1800 linings a year are wanted for the ball joints of a robot's rods. Each runs on a hardened 18 mm steel ball without grease, over food packs.

It sits in a steel ring. From the ring's open face: a 20.5 mm bore, 8.5 mm deep, ending at a lip with an 18 mm hole; and a groove, 21.3 mm in diameter, from 1.5 to 3.5 mm deep. The ball enters from the open face, and its centre rests 1 mm inside it. Outside springs press the ring onto the ball; the rod pushes sideways with up to 720 N. In a collision the ball must leave freely and go back in unharmed. A worn lining has to come out on the line, without special tools.

The lining must slide dry on steel and flex enough to snap in, which suits acetal. At 1800 a year it is turned in one chucking; a mould would have to be paid for first.

Inside is a spherical cup of 18.06 mm, 0.06 mm over the ball. From the ball's centre to the open face the wall runs straight, with a small chamfer. Nothing grips the ball, so it can leave and return without damage. The cup's projected area is about 118 mm², so 720 N presses with 6 MPa.

The outside is 20.52 mm, a 0.02 mm grip in the ring, and it fills the full 8.5 mm depth against the lip. A 0.3 mm bead snaps into the groove. It is ramped on both sides, so a drift through the lip's hole pushes a worn lining out.

CAD program (OpenSCAD, mm):

```openscad
// Socket insert. The plastic cup that runs dry on the ball. Its mouth is straight, so only the
// springs hold it there; its bead is ramped both ways, so a worn one is pushed out. z = 0 is the
// ball's centre; the ring's open face lies at z = -1, and its lip at z = 7.5.

$fn = 96;

LEAD_IN = 0.5;
SMALL_LEAD_IN = 0.3;
BALL_D = 18;
INSERT_D = 20.5;
INSERT_FROM = -1;
INSERT_TO = 7.5;
SOCKET_PLAY = 0.06;
INSERT_GRIP = 0.02;
BARB = 0.3;
BARB_PLAY = 0.1;
BARB_GROOVE_Z = 0.5;
BARB_GROOVE_W = 2;
SOCKET_R = (BALL_D + SOCKET_PLAY) / 2;
INSERT_R = (INSERT_D + INSERT_GRIP) / 2;
SOCKET_OPENING = sqrt(pow(SOCKET_R, 2) - pow(INSERT_TO, 2));
// from the lip down
BARB_SECTION = [
    [INSERT_R, BARB_GROOVE_Z + BARB_GROOVE_W - BARB_PLAY],
    [INSERT_R + BARB, BARB_GROOVE_Z + BARB_GROOVE_W / 2],
    [INSERT_R, BARB_GROOVE_Z + BARB_PLAY]
];

CUP_STEPS = 24;
CUP_ANGLE = asin(INSERT_TO / SOCKET_R);

module insert() {
    outer = INSERT_R;
    cup = [
        for (i = [0 : CUP_STEPS - 1])
            let (a = CUP_ANGLE * i / CUP_STEPS)
            SOCKET_R * [cos(a), sin(a)]
    ];
    rotate_extrude()
        polygon(concat(
            cup,
            [
                [SOCKET_OPENING, INSERT_TO],
                [outer - LEAD_IN, INSERT_TO],
                [outer, INSERT_TO - LEAD_IN]
            ],
            BARB_SECTION,
            [
                [outer, INSERT_FROM],
                [SOCKET_R + SMALL_LEAD_IN, INSERT_FROM],
                [SOCKET_R, INSERT_FROM + SMALL_LEAD_IN]
            ]
        ));
}

insert();
```
